Two people lift a cone-shaped indoor robot by a hand hold in each side. Datum: the body's vertical axis at the floor; x outward through the hold, y along the robot, z up.

- Opening in the skin: y = ±64.6, z = 156.4 to 204.6. The skin's outside has a radius of 257 at z = 186, leans in 11.5 degrees above that and widens slightly below. It is 3 mm thick. The hold should end flush with it.
- Structure: an aluminium deck under a cover, whose top is at z = 181.7, with M5 threads at x = 222, y = ±80. The deck is cut away beyond x = 204 for y = ±65.
- Inside the skin, nothing may reach further in than x = 200, or beyond y = ±95.
- A gloved hand needs 110 x 35 mm, 35 mm deep.
- Load: 440 N upward under the roof, at x = 238.
- It closes the body against dust.
- 40 a year.

This is a box that is open outward and hangs from two ears at its sides. It is printed in PETG on its back, so the layers run along the roof, the way the roof bends. Thick sections cost nothing extra in tooling.

The mouth is 121 x 40 mm and about 49 mm deep in the middle. At the skin the walls are 3.6 mm and follow its slope. Behind the skin, the roof and the upper sides thicken to 10 mm.

With 440 N at mid-span, the roof sees 440 x 121 / 4 = 13,300 N mm. A section 42 mm deep and 10 mm thick has 700 mm³, which gives 19 MPa.

Two ears, 10 mm thick, stand on the deck's cover and take the M5 screws. The hand pulls outside the screw line, so the pocket pries on its inner edge: 440 x 33 / 17 = 854 N, or 427 N a screw. At 9.6 mm from the side wall that bends an ear to 9 MPa.

The inner corners are rounded to 10 mm for the fingers. The hand lifts across the roof's lower edge at the mouth, which the skin's slope would leave at a sharp 78 degrees, so the mouth is rounded to 2 mm all the way round. Of the 3.6 mm walls, at least 1.1 mm still ends flush with the skin, and the round stops short of the roof's 10 mm section.

CAD program (CadQuery, mm):

```python
"""Grip pocket. A hand hold in each side of the robot, flush with the skin. Each bears half the robot."""

from math import cos, radians, tan
import cadquery as cq

PLATE = 6.35
CLEAR = {3: 3.4, 4: 4.5, 5: 5.5, 6: 6.6, 8: 9.0}
SIDES = (1, -1)  # the robot's left, then its right


def grid(width, depth, x=0.0, y=0.0):
    return [(x + i * width / 2, y + j * depth / 2) for j in SIDES for i in SIDES]


CASTER_H = 70
BASE_Z = CASTER_H
BASE_TOP = BASE_Z + PLATE
PILLAR_L = 96
MID_Z = BASE_TOP + PILLAR_L
MID_TOP = MID_Z + PLATE
SKIRT_WALL = 3
SKIRT_Z = 76
SKIRT_TOP = MID_TOP + SKIRT_WALL
SKIRT_ROWS = [(SKIRT_Z, 266, 1.0), (97, 264.5, 0.94), (118, 263, 0.8), (139, 261.5, 0.55), (160, 260, 0.24), (SKIRT_TOP, 258.5, 0.0)]  # height, radius; the third number isn't used here
CONE_Z = 186
CONE_R = 257
CONE_LEAN = 11.5
CONE_WALL = 3
GRIP_HALF, GRIP_LOW, GRIP_HIGH, GRIP_X, GRIP_WALL, GRIP_PLAY = 64, 157, 204, 205, 3.6, 0.6
GRIP_SCREWS, GRIP_EAR_X, GRIP_EAR_Y, GRIP_EAR_T = grid(444, 160), 232, 91, 10
GRIP_BACKING = 6.4  # on roof and sides, behind the cone's wall
GRIP_EDGE_R = 2  # round the mouth, since the hand lifts across its edge
CREASE_R = 100  # blends the skin's two slopes, so that the mouth's round runs smoothly across them


def cone_r(z):
    return CONE_R - (z - CONE_Z) * tan(radians(CONE_LEAN))


def cone_body(inset, low, high):
    """The cone's skin, or a surface that far inside it, between two heights."""
    inset /= cos(radians(CONE_LEAN))
    cone = cq.Solid.makeCone(cone_r(low) - inset, cone_r(high) - inset, high - low, cq.Vector(0, 0, low), cq.Vector(0, 0, 1))
    return cq.Workplane(obj=cone)


ears = (
    cq.Workplane("XY", origin=(GRIP_X, 0, SKIRT_TOP))
    .box(GRIP_EAR_X - GRIP_X, 2 * GRIP_EAR_Y, GRIP_EAR_T, centered=(False, True, False))
)
backing = (
    cq.Workplane("XY", origin=(GRIP_X, 0, SKIRT_TOP))
    .box(CONE_R - GRIP_X, 2 * (GRIP_HALF + GRIP_BACKING), GRIP_HIGH + GRIP_BACKING - SKIRT_TOP, centered=(False, True, False))
    .union(ears)
    .intersect(cone_body(CONE_WALL + 2 * GRIP_PLAY, GRIP_LOW, 2 * GRIP_HIGH))
)

# Drawn on the far side of the axis, which keeps the turned faces' seam out of the mouth.
profile = (
    cq.Sketch()
    .polygon([
        (0, GRIP_LOW - 1),
        (-SKIRT_ROWS[-2][1] - 2, GRIP_LOW - 1),
        (-CONE_R, CONE_Z),
        (-cone_r(GRIP_HIGH + 1), GRIP_HIGH + 1),
        (0, GRIP_HIGH + 1),
        (0, GRIP_LOW - 1),
    ])
    .vertices(cq.selectors.NearestToPointSelector((-CONE_R, CONE_Z, 0)))
    .fillet(CREASE_R)
    .reset()
)
skin = cq.Workplane("XZ").placeSketch(profile).revolve(360, (0, 0, 0), (0, 1, 0))

GRIP_MID = (GRIP_LOW + GRIP_HIGH) / 2
pocket = (
    cq.Workplane("XY", origin=(GRIP_X + GRIP_WALL, 0, GRIP_MID))
    .box(80, 2 * (GRIP_HALF - GRIP_WALL), GRIP_HIGH - GRIP_LOW - 2 * GRIP_WALL, centered=(False, True, True))
    .edges("|X")
    .fillet(10)
)
part = (
    cq.Workplane("XY", origin=(GRIP_X, 0, GRIP_MID))
    .box(80, 2 * GRIP_HALF, GRIP_HIGH - GRIP_LOW, centered=(False, True, True))
    .edges("|X")
    .fillet(2)
    .intersect(skin)
    .union(backing)
    .cut(pocket)
)


def at_mouth(edge):
    spot = edge.positionAt(0.5)
    return spot.x > CONE_R - 15 and abs(spot.y) < GRIP_HALF - GRIP_WALL + 0.1 and GRIP_LOW + GRIP_WALL - 0.1 < spot.z < GRIP_HIGH - GRIP_WALL + 0.1


part = part.edges().filter(at_mouth).fillet(GRIP_EDGE_R)

screws = (
    cq.Workplane("XY", origin=(0, 0, SKIRT_TOP))
    .pushPoints(GRIP_SCREWS[::2])
    .circle(CLEAR[5] / 2)
    .extrude(GRIP_EAR_T)
)

result = part.cut(screws)
```
